- Turns the spline nut that rotates a robot's tool shaft.
- Datum: tool axis, and the nut's top face at z 0.
- Nut: Ø40 outside, four M4 threads on Ø30, 10 mm deep. A Ø20 shaft slides through it.
- Belt: HTD 5M, 25 mm wide, lower edge at z 2.5. The ratio asks for 60 teeth. The small pulley's flanges guide the belt.
- Below: the nut's bearing ring, Ø64, stands still with its top face at z -4. Its screw heads on Ø56 reach up to z 0.
- Above: another pulley turns at its own speed, underside at z 30. Its four screw heads on Ø31 hang down to z 26.
- The whole has to pass a Ø104 bore.
- Peak 18 N m, about 300 rpm. Dry indoor air. 600 a year.

At 18 N m the belt pulls 18 / 0.0477 = 377 N, and each of the four screws sees 18 / (4 x 0.015) = 300 N. Aluminium 6061 carries that, with hard anodised teeth against belt wear.

The blank is turned, with tips and seat in one chucking; the HTD grooves are then milled. A 3 mm skirt fits over the nut's Ø40 and centres the pulley. It ends 1 mm above the bearing ring. Outside the skirt the underside starts at z 1.5, clear of the screw heads below.

The teeth are 27 mm wide, 1 mm more than the belt on each side, and have no flanges. At Ø94.3 they pass the bore.

Above an 8 mm web the pulley is hollow, Ø82. The hollow takes its own screw heads and those hanging from the pulley above, which dip 2.5 mm below the rim. About 3.9 mm of metal is left under the grooves. The Ø22 bore clears the shaft by 1 mm.

The part in FreeCAD (millimetres):

```python
"""Spline nut pulley. The nut's top face, z 0 in the brief, lies at z 261 here."""

import math
import FreeCAD as App
import Part
from FreeCAD import Vector


def polar(r, angle):
    return Vector(r * math.cos(math.radians(angle)), r * math.sin(math.radians(angle)), 0)


def circle_of(d, count, start=0):
    """Evenly spaced places on a circle."""
    return [polar(d / 2, start + 360 * k / count) for k in range(count)]


CLEAR = 4.5  # M4
LEAD_IN = 0.5


def pulley_d(pitch, land, teeth):
    return teeth * pitch / math.pi - 2 * land


HTD_5M = (5, 0.572, (1.6, 2.25, 0.48))  # pitch, land, groove (root, depth, corner)
J4_LONG_BELT = (105, 60, 25, 263.5)  # teeth, large, width, z; 377 N, 7.8 teeth in mesh on the small pulley
SPLINE_NUT_TOP = 261
NUT_D = 40
SPLINE_PULLEY_HOLES = circle_of(30, 4, 45)
PULLEY_BORE, PULLEY_HUB, PULLEY_PILOT, PULLEY_WEB, PULLEY_HOLLOW = 22, 46, 3, 8, 82
PULLEY_MARGIN = 1


def turned(profile):
    """A solid turned about z from its section's corners, given as (diameter, z)."""
    points = [Vector(d / 2, 0, z) for d, z in profile]
    face = Part.Face(Part.makePolygon(points + [points[0]]))
    return face.revolve(Vector(0, 0, 0), Vector(0, 0, 1), 360)


def groove_edges(r, groove, teeth):
    """One pitch of a pulley's rim about +x, clockwise: a tip's land, its corner, the round root, and the next tip's corner."""
    root, depth, corner = groove
    middle = Vector(r - depth + root, 0, 0)
    turn = math.degrees(math.acos((middle.x ** 2 + (r - corner) ** 2 - (root + corner) ** 2) / (2 * middle.x * (r - corner))))
    centre = polar(r - corner, turn)
    tip = polar(r, turn)
    end = middle + (centre - middle) * (root / (root + corner))
    bulge = centre + ((tip - centre) + (end - centre)).normalize() * corner

    def mirrored(p):
        return Vector(p.x, -p.y, 0)

    return [
        Part.Arc(polar(r, 360 / teeth - turn), polar(r, 180 / teeth), tip).toShape(),
        Part.Arc(tip, bulge, end).toShape(),
        Part.Arc(end, Vector(r - depth, 0, 0), mirrored(end)).toShape(),
        Part.Arc(mirrored(end), mirrored(bulge), mirrored(tip)).toShape(),
    ]


def toothed_rim(r, groove, teeth, start):
    """A pulley's outline, with a groove at the angle start."""
    pitch = groove_edges(r, groove, teeth)
    return Part.Face(Part.Wire([
        edge.rotated(Vector(0, 0, 0), Vector(0, 0, 1), start - 360 * k / teeth)
        for k in range(teeth) for edge in pitch
    ]))


pitch, land, groove = HTD_5M
belt_teeth, large, width, belt_z = J4_LONG_BELT

# The lower and upper face of the pulley's teeth
z0, z1 = belt_z - PULLEY_MARGIN, belt_z + width + PULLEY_MARGIN
web = SPLINE_NUT_TOP + PULLEY_WEB
pilot = SPLINE_NUT_TOP - PULLEY_PILOT
rim_d = pulley_d(pitch, land, large)

# The large pulley's first groove, which a belt with an odd number of teeth moves by half a pitch
first_groove = belt_teeth % 2 * 180 / large

pulley = turned([
    (PULLEY_BORE, SPLINE_NUT_TOP),
    (NUT_D, SPLINE_NUT_TOP),
    (NUT_D, pilot + LEAD_IN),
    (NUT_D + 2 * LEAD_IN, pilot),
    (PULLEY_HUB, pilot),
    (PULLEY_HUB, z0),
    (rim_d + 2, z0),
    (rim_d + 2, z1),
    (PULLEY_HOLLOW + 2 * 0.5, z1),
    (PULLEY_HOLLOW, z1 - 0.5),
    (PULLEY_HOLLOW, web),
    (PULLEY_BORE, web),
])

rim = toothed_rim(rim_d / 2, groove, large, first_groove)
rim.translate(Vector(0, 0, z0 - 10))
pulley = pulley.common(rim.extrude(Vector(0, 0, z1 - z0 + 20)))

holes = [Part.makeCylinder(CLEAR / 2, z1 - z0 + 20, Vector(p.x, p.y, z0 - 10)) for p in SPLINE_PULLEY_HOLES]
result = pulley.cut(holes)
Part.show(result)
```
